Three of these, 120° apart, carry a lampshade from a small washer at its centre. Datum: the washer's top face and the shade's axis.

- Inner end: rests on the steel washer, 30 mm across. A screwed fitting with a 14 mm foot clamps the washer at the centre and must stay clear.
- Outer end: passes under a ring of 3 mm steel wire with a centreline radius of 115 mm. The ring's underside is 3 mm above the datum.
- The shade's skin is at radius 116.9 mm there and must not be pushed out.
- Both ends are joined permanently.
- The shade weighs about 0.25 kg in all.
- It sits in the warm air above a 150 W bulb and should hardly hinder the flow.
- White, like the ring; 90,000 a year.

The gap between washer and ring is 3 mm, so a straight 3 mm wire fills it exactly and touches both without a bend. That makes the part a cut length of S355 wire, resistance welded at each end and painted with the frame.

It starts 9 mm from the axis, which leaves 2 mm to the clamping foot and gives 6 mm on the washer for the weld. At 107 mm long it ends at radius 116: 1 mm past the ring's centreline, so the weld has wire on both sides, and 0.9 mm short of the shade's skin.

Strength isn't critical. A third of the shade's weight, 0.8 N, acts 100 mm beyond the washer's edge. With a section modulus of 2.65 mm³ that is about 30 MPa, which leaves plenty for a careless hand. Three thin wires leave the top almost fully open for the warm air.

The model, in CadQuery:

```python
"""Spoke, drawn along z from its inner end to its outer end.

In the shade it lies flat: z = 0 is 9 mm from the shade's axis, and z points outward.
Its centreline is 1.5 mm above the washer's top face.
"""

import math
import cadquery as cq

SHADE_D = 317.5
WIRE_D = 3
SHADE_TOP_D = 236
SHADE_H = 184
TAPE_T = 1
SHELL_T = 0.5
SPOKE_FROM = 9
BEAD_R = (WIRE_D + SHELL_T) / 2 + TAPE_T
TAPER, BEAD_RISE = (SHADE_D - SHADE_TOP_D) / 2, SHADE_H - 2 * BEAD_R
SLOPE = math.atan2(TAPER, BEAD_RISE)
TOP_RING_X = SHADE_D / 2 - BEAD_R - TAPER - SHELL_T / 2 * math.cos(SLOPE)
SPOKE_L = round(TOP_RING_X + 1 - SPOKE_FROM)

result = cq.Workplane("XY").circle(WIRE_D / 2).extrude(SPOKE_L)
```
